- What it does: lines the recess in a mobile robot's front where two depth cameras look out, and hides what is behind.
- Datum: inner face of the front hatch, at the middle of the cameras' height and the robot's width.
- Hatch window: 320 mm wide, from 48 mm below the datum up to a ledge whose underside is at 55 mm. The ledge is cut open above the recess, to 40 mm behind the datum.
- Cameras: 90 x 25 mm, upright. The front faces are centred 26 mm behind the datum and 36 mm to each side, turned 28° outward and leaning 18° back. Lenses lie within 36 mm of the middle. They need a free view upward.
- Fixing points: two upright posts 52.8 mm behind the datum, with M4 threads at ±140 mm across and ±25 mm in height.
- Indoor use, dust, passing knocks.
- 500 a year.

Two faces that look outward and upward at once are awkward to fold but simple to mould, so this is a PC-ABS moulding with 3 mm walls. From the back wall a prow comes forward between the cameras' lines of sight. Its two faces lie parallel to the cameras and 0.5 mm ahead of them, so little dust gets between.

Each face has a slot 18 mm wide and 80 mm long in front view, which clears all the lenses. The slots are cut straight along the mould's opening direction, so the tool needs no slides in spite of the angled faces. The walls open toward the mouth by 1° for the same reason.

There is no roof: a wall there would block the upward view, so the sides stop about 2 mm under the ledge. The recess is 52.5 mm deep, from the posts to 0.3 mm behind the hatch, and four M4 screws hold it from the front.

The model, in FreeCAD:

```python
"""Camera housing, drawn mouth up: the origin is on its back, 52.8 mm behind the datum; z points to the robot's front, and y up.

The constants ending in _X and _Z are places in the robot, from its middle and from the floor.
"""

import math
import FreeCAD as App
import Part
from FreeCAD import Vector

T2 = 1.9
SKIN, DRAFT = 3, 1  # wall and draft of the mouldings
CLEAR = {3: 3.4, 4: 4.5, 5: 5.5, 6: 6.8, 8: 9, 10: 11, 12: 13}


def grid(xs, ys):
    return [(x, y) for x in xs for y in ys]


def both(v, about=0):
    return (about - v, about + v)


LENGTH = 1350
LEDGE_Z = 182
RIM_W = 25
BODY_X = LENGTH / 2 - RIM_W
HATCH_IN = 20
HATCH_X = BODY_X - HATCH_IN
RECESS_W, RECESS_H, RECESS_D, RECESS_Z = 320, 100, 52.5, 125
RECESS_X = -HATCH_X + T2 + 0.3 + RECESS_D  # back of the camera housing
CAMERA_X = -602
CAMERA_Y = 36
CAMERA_ANGLE, CAMERA_TILT = 28, 18  # out and up: with 87 degrees of view they see 1.7 m high at 0.95 m ahead
RECESS_SCREWS = grid(both(140), both(25))


def rect(length, width, r, at, z):
    """A rectangular wire with rounded corners, at height z."""
    x, y = length / 2 - r, width / 2 - r
    corners = [(x, -y, -90), (x, y, 0), (-x, y, 90), (-x, -y, 180)]
    arcs = [Part.makeCircle(r, Vector(at[0] + u, at[1] + v, z), Vector(0, 0, 1), a, a + 90) for u, v, a in corners]
    edges = []
    for arc, following in zip(arcs, arcs[1:] + arcs[:1]):
        start = arc.valueAt(arc.LastParameter)
        end = following.valueAt(following.FirstParameter)
        edges += [arc, Part.LineSegment(start, end).toShape()]
    return Part.Wire(edges)


def lever(a, b, r):
    """The outline that wraps round two eyes of radius r."""
    along = (b - a).normalize() * r
    across = Vector(along.y, -along.x, 0)
    return Part.Face(Part.Wire([
        Part.LineSegment(a + across, b + across).toShape(),
        Part.Arc(b + across, b + along, b - across).toShape(),
        Part.LineSegment(b - across, a - across).toShape(),
        Part.Arc(a - across, a - along, a + across).toShape(),
    ]))


def below(shape, face):
    """The part of a shape that lies behind a plane."""
    size = 1000
    half_space = Part.makeBox(size, size, size, Vector(-size / 2, -size / 2, -size))
    half_space.Placement = face
    return shape.common(half_space)


def camera_face(side, out=0):
    """The plane of a camera's front, facing the way it looks."""
    turn = App.Rotation(Vector(0, 1, 0), -side * CAMERA_ANGLE) * App.Rotation(Vector(1, 0, 0), -CAMERA_TILT)
    at = Vector(-side * CAMERA_Y, 0, RECESS_X - CAMERA_X)
    return App.Placement(at + turn.multVec(Vector(0, 0, out)), turn)


def recess_top(drop, slope):
    return App.Placement(Vector(0, LEDGE_Z - T2 - RECESS_Z - drop, 0), App.Rotation(Vector(1, 0, 0), -90 - slope))


def recess_body(inset):
    """The camera recess, mouth up, with a prow whose two faces look out to the sides and upward."""
    wall = SKIN - inset
    prow = Part.makeBox(RECESS_W, 2 * RECESS_H, RECESS_D - 2 - wall + 1, Vector(-RECESS_W / 2, -RECESS_H, -1))
    for face in [camera_face(side, inset + 0.5) for side in both(1)] + [recess_top(3.5 + wall, -DRAFT)]:
        prow = below(prow, face)

    sections = []
    for z in (inset, RECESS_D + inset):
        grow = (z - RECESS_D) * math.tan(math.radians(DRAFT)) - inset
        sections.append(rect(RECESS_W + 2 * (SKIN + grow), RECESS_H + 2 * (SKIN + grow) + 30, 9 + grow, (0, 15), z))
    return Part.makeLoft(sections, True, True).cut(prow)


p = recess_body(0).cut(recess_body(SKIN))
p = below(p, recess_top(2.4, DRAFT))
for side in both(1):
    ends = [camera_face(side, 2).multVec(Vector(0, v, 0)) for v in both(32)]
    a, b = [Vector(end.x, end.y, 0) for end in ends]
    p = p.cut(lever(a, b, 9).extrude(Vector(0, 0, RECESS_D)))
for x, y in RECESS_SCREWS:
    p = p.cut(Part.makeCylinder(CLEAR[4] / 2, RECESS_D + 2, Vector(x, y, -1)))

result = p.removeSplitter()
Part.show(result)
```
